A solar panel's output lead is laid down into its junction box through an open slot in the end wall. This part closes the slot and grips the lead, so that no tug reaches the terminal inside. No pull figure is set yet.

Distances run from the box's centre along the lead, and heights from the lead's axis. The box is flame-retardant polycarbonate. Its end wall lies at 48 to 50 mm, with its rim 9.1 mm up, where a flat lid lands. The lid's tongue reaches 2.5 mm down inside the wall, with 0.2 mm of play. The slot is 13 mm wide at the axis and opens by 3° a side. Below the axis a half-round cradle runs out to 60 mm, with half-ring ribs of 5.0 mm bore at 51, 54 and 57 mm. Its flat top has two grooves, 1.4 mm wide, 1 mm deep and 9 mm long, centred at 54 mm and 4.75 mm either side.

The jacket is 5.8 mm, and 5.5 to 6.0 mm in supply. Live metal ends at 46 mm and should be 10.4 mm, along joints, from any touchable surface. Potting is poured inside afterwards. Outdoors for 25 years, IP68; 400,000 a year.

The clamp has two jobs, so it is a gate and a saddle in one moulding. It is polycarbonate like the box, so the two can be welded ultrasonically without screws or glue.

The gate fills the slot up to the rim, so the lid lands on an unbroken edge. Its flanks lean 3° like the slot's, so it drops in freely and closes as it seats. It also holds back the potting.

The saddle is a half tube reaching 60 mm, with a 6.0 mm bore that just takes the largest jacket. Three ribs, 1.2 mm wide, complete the cradle's rings at 5.0 mm and press 0.4 mm into each side of a 5.8 mm jacket. Even a 5.5 mm jacket is gripped.

A flange 2.5 mm thick on either side carries a tongue that is welded into the cradle's groove. The bore is open underneath, so the mould needs no slides.

The 10.4 mm insulation path is **missed**: with live metal up to 46 mm, the path along the gate's seam is only about 4 mm, which is 6.4 mm short. Before tooling, the terminal inside must therefore be cut back to end at 39 mm: 9 mm to the wall and 2 mm through it make 11 mm, with the clamp as it is. That change to the terminal isn't made yet. The terminal also spreads the bypass diode's heat, so the diode's temperature must be worked out again for the shorter one.

The part in FreeCAD (millimetres):

```python
"""Cable clamp. A ribbed saddle that bites the lead's jacket, with a gate that shuts the slot in the box's wall.
Here z = 0 is the box's underside, and the lead's axis lies at z = 4.9."""

import FreeCAD as App
import Part
from FreeCAD import Vector
from math import radians, tan

LEAD_IN = 0.6
BOX_L = 100
BOX_W = 50
BOX_H = 14
WALL = 2
FLOOR_T = 1.5
DRAFT = 1
LEAN = tan(radians(DRAFT))
SEAT_Z = 3
PLAY = 0.2
TERMINAL_T = 0.8
CRIMP_R = 1.1
TERMINAL_TOP = SEAT_Z + TERMINAL_T
CABLE_D, CABLE_Z = 5.8, TERMINAL_TOP + CRIMP_R  # solar cable EN 50618, 4 mm2
NOSE_L, NOSE_W, NOSE_BORE, GATE_DRAFT = 10, 13, CABLE_D + PLAY, 3
GRIP_D, GRIP_W, GRIP_PITCH = 5, 1.2, 3
WELD_L, WELD_W, WELD_H, RIDGE_H = 9, 1.4, 1, 0.45  # a tongue in a groove on either side
CLAMP_X, NOSE_X = (BOX_L + NOSE_L - WALL) / 2, BOX_L / 2 + NOSE_L


def prism(points, along):
    """The polygon through the points, extruded."""
    return Part.Face(Part.makePolygon(points + points[:1])).extrude(along)


def rod(radius, length, x):
    """A cylinder on the lead's axis, from x back towards the box."""
    return Part.makeCylinder(radius, length, Vector(x, 0, CABLE_Z), Vector(-1, 0, 0))


def cable_way():
    """The ribbed bore that cradle and clamp share."""
    way = rod(NOSE_BORE / 2, NOSE_L + 2 * WALL, CLAMP_X + NOSE_L / 2 + WALL)
    for rib in (-1, 0, 1):
        x = CLAMP_X + rib * GRIP_PITCH + GRIP_W / 2
        way = way.cut(rod(NOSE_BORE, GRIP_W, x).cut(rod(GRIP_D / 2, GRIP_W, x)))
    return way


def gateway(reach=NOSE_L):
    """The tapered slot in the end wall, down which the lead is laid."""
    flare = BOX_W * tan(radians(GATE_DRAFT))
    outline = [(-NOSE_W / 2, 0), (NOSE_W / 2, 0), (NOSE_W / 2 + flare, BOX_W), (-NOSE_W / 2 - flare, BOX_W)]
    return prism([Vector(CLAMP_X - reach, y, CABLE_Z + z) for y, z in outline], Vector(2 * reach, 0, 0))


def weld_tongues(welded):
    """As moulded, each has play in its groove and a 90 degree energy director, whose melt then fills that play."""
    half = (WELD_W - (0 if welded else PLAY)) / 2
    ridge = [] if welded else [(-RIDGE_H, -WELD_H), (0, -WELD_H - RIDGE_H), (RIDGE_H, -WELD_H)]
    outline = [(-half, 0), (-half, -WELD_H), *ridge, (half, -WELD_H), (half, 0)]
    reach = (WELD_L - WELD_W) / 2 + half
    tongues = []
    for middle in (-(NOSE_W + NOSE_BORE) / 4, (NOSE_W + NOSE_BORE) / 4):
        points = [Vector(CLAMP_X - reach, middle + y, CABLE_Z + z) for y, z in outline]
        tongues.append(prism(points, Vector(2 * reach, 0, 0)))
    return tongues


def nose(side):
    """The flanged half tube above (1) or below (-1) the lead's axis."""
    length = NOSE_L + WALL
    tube = rod(GRIP_D / 2 + WALL, length, NOSE_X)
    flange = Part.makeBox(length, NOSE_W, 2 * (WELD_H + FLOOR_T),
                          Vector(NOSE_X - length, -NOSE_W / 2, CABLE_Z - WELD_H - FLOOR_T))
    outline = [(0, 0), (NOSE_X, 0), (NOSE_X - NOSE_W * LEAN, side * NOSE_W), (0, side * NOSE_W)]
    half = prism([Vector(x, -NOSE_W, CABLE_Z + z) for x, z in outline], Vector(0, 2 * NOSE_W, 0))
    return tube.fuse(flange).common(half).removeSplitter()


welded = True  # as it sits in the box; False gives the part as moulded

saddle, slot, way, tongues = nose(1), gateway(), cable_way(), weld_tongues(welded)
x, height = BOX_L / 2 - WALL, BOX_H - CABLE_Z
outline = [(-height * LEAN, 0), (WALL + height * LEAN, 0), (WALL, height), (LEAD_IN, height),
           (-LEAD_IN * LEAN, height - LEAD_IN)]
gate = prism([Vector(x + dx, -NOSE_W, CABLE_Z + dz) for dx, dz in outline], Vector(0, 2 * NOSE_W, 0))
clamp = gate.common(slot).fuse(saddle).removeSplitter()
clamp = clamp.cut(way).multiFuse(tongues).removeSplitter()

result = clamp
Part.show(result)
```
